Inside a motor's terminal box, six separate cores of a power cable must be held so that a tug never reaches their terminals. Design the piece that the clamp squeezes.

The cores are 2.7 mm over their insulation. They arrive in two rows of three, 3.8 mm apart both ways. A steel bar, 8 mm wide along the cores, closes to 9 mm above a rounded bed about 4 mm wide. Two round posts flank the space; the gap between them narrows from 15.5 mm at the bar to 14.7 mm at the bed. Behind the clamp, on the terminal side, there is room for 24 x 16 mm, 4 mm deep.

The cable pulls away from the terminals. Aim for about 40 N on each core without cutting its insulation. It gets warm, and oil mist may enter. 3,000 a year.

A hard clamp on a bundle grips the outer cores and leaves others loose. So each core gets its own 2.7 mm hole in a soft block, and the rubber presses all six alike. Nitrile stands the oil, and at about 70 Shore it grips without cutting.

The block is 14.5 mm wide, to drop between the posts, and 10.5 mm high. The bar closes to 9 mm, a squeeze of one seventh. There is 1.1 mm of rubber between neighbouring holes and about 2 mm outside them. The 40 N a core is an estimate to be tested by pulling.

Friction on bar and bed alone might let the block creep out. A flange of 20 x 14 mm, 1.5 mm thick, stands on the terminal side and laps bar, bed and posts, so a pull draws it against metal.

It is pressed from a weighed charge, with the mould parted at the flange's face.

The model, in CadQuery:

```python
"""Cord grip. Its flange lies behind bar and posts, and takes the cable's pull to them."""

import cadquery as cq

GRIP, GRIP_FLANGE, CORE_PITCH = (14.5, 10.5, 9), (20, 14, 1.5), 3.8
CORE_WIRE_D = 2.7
CORES = [(CORE_PITCH * column, CORE_PITCH / 2 * row) for column, row in ((-1, 1), (-1, -1), (0, 1), (0, -1), (1, -1), (1, 1))]

flange = cq.Workplane("XY").box(*GRIP_FLANGE, centered=(True, True, False)).edges("|Z").fillet(1.5)
grip = (
    cq.Workplane("XY")
    .box(*GRIP[:2], GRIP_FLANGE[2] + GRIP[2], centered=(True, True, False))
    .edges("|Z")
    .fillet(1.5)
    .union(flange)
    .faces(">Z")
    .workplane()
    .pushPoints(CORES)
    .hole(CORE_WIRE_D)
)

result = grip
```
